- Clamps a soap pump to the underside of a sink deck. It is tightened by hand, by feel, in a dark cupboard.
- Runs on a plastic G1/2 shank: 20.76 mm over the crests, pitch 1.814 mm, thread 1.16 mm deep.
- Bears upward on a soft washer, 36 mm outside, 21 mm bore. Squeezing it takes about 250 N, held for years.
- On the thickest deck only 16.7 mm of shank shows below the washer; the whole height should sit on it.
- Wet hands, drips of detergent.
- We need 200,000 a year. The moulding shop has no unscrewing cores and wants to avoid a second operation.

A full internal thread needs an unscrewing core, so I use a single turn. Two straight pins can form it if they meet on a ramp that follows the thread, with 12 degrees left open between its ends. One turn is enough: its root is about 1.5 mm thick round a 21 mm bore, roughly 96 mm² in shear, so 250 N gives 2.6 MPa in ABS.

The turn sits near the top, where the 3 mm flange stiffens it. The rest of the bore is plain and rides on the shank's crests with 0.3 to 0.5 mm of play, which keeps the nut square while it is run up. It doesn't help the blind start: the turn lies only about 1 mm below the top face and meets the shank's end before the plain bore below it does, so the fingers must hold the flange level until the thread catches. The flange is 37.5 mm across and covers the washer. Below it an eight-sided hub, 25 mm across flats, carries four wings 2.5 mm thick that reach nearly to the flange's edge for the fingers. At 14.5 mm high, all of it stays on the shank.

The part in CadQuery (millimetres):

```python
"""Nut. Flange, eight-sided hub and four wings. The bore rides on the shank's crests."""

from math import cos, radians, sqrt, tan
import cadquery as cq

DRAFT = 0.5
EDGE = 0.4  # lead-in chamfers
THREAD_D, PITCH, THREAD_H, FLANK = 20.955, 1.814, 1.162, 27.5  # G1/2, ISO 228 class B
NUT_OVER = 0.1
NUT_D = 37.5
NUT_H = 14.5
NUT_FLANGE = 3
NUT_AF = 25
WING_T = 2.5
NUT_START, NUT_GAP = 2, 12  # pitches down to the start of its thread, and degrees left open between the ends


def lean(length, angle=DRAFT):
    """How far a drafted wall moves over this length."""
    return length * tan(radians(angle))


def thread_turn(foot, turn=360):
    """The nut's rib: a turn of the thread's profile, from this radius inward."""
    tip = PITCH / 4 - lean(THREAD_H / 2, FLANK)
    base = tip + lean(THREAD_H + 0.1, FLANK)
    helix = cq.Wire.makeHelix(PITCH, PITCH * turn / 360, foot)
    return (
        cq.Workplane("XZ")
        .polyline([(foot + 0.1, -base), (foot - THREAD_H, -tip), (foot - THREAD_H, tip), (foot + 0.1, base)])
        .close()
        .sweep(helix, isFrenet=True)
    )


bore, start = (THREAD_D + NUT_OVER) / 2, -NUT_START * PITCH

flange = cq.Workplane("XY").circle(NUT_D / 2).extrude(-NUT_FLANGE, taper=DRAFT)

# A quarter of the grip's outline: one wing, then the hub's corner between two wings
corner = NUT_AF / 2 / cos(radians(22.5))
wing_y, wing_end = WING_T / 2, NUT_D / 2 - EDGE
wing_root = corner - lean(wing_y, 22.5)
quarter = [
    (wing_root, -wing_y),
    (wing_end, -wing_y),
    (wing_end, wing_y),
    (wing_root, wing_y),
    (corner / sqrt(2), corner / sqrt(2)),
]
outline = (
    quarter
    + [(-y, x) for x, y in quarter]
    + [(-x, -y) for x, y in quarter]
    + [(y, -x) for x, y in quarter]
)
grip = cq.Sketch().polygon(outline + outline[:1]).vertices().fillet(EDGE).reset()
hub = (
    cq.Workplane("XY", origin=(0, 0, -NUT_FLANGE))
    .placeSketch(grip)
    .extrude(NUT_FLANGE - NUT_H, taper=DRAFT)
)

hollow = (
    cq.Workplane("XZ")
    .polyline([(0, 0), (bore + EDGE, 0), (bore, -EDGE), (bore, start), (bore + lean(NUT_H + start), EDGE - NUT_H),
               (bore + EDGE, -NUT_H), (0, -NUT_H)])
    .close()
    .revolve(360, (0, 0, 0), (0, 1, 0))
)

# One turn of G1/2 in the stiff flange, which two straight pins can form
rib = thread_turn(bore, 360 - NUT_GAP).translate((0, 0, start))

result = flange.union(hub).cut(hollow).union(rib)
```
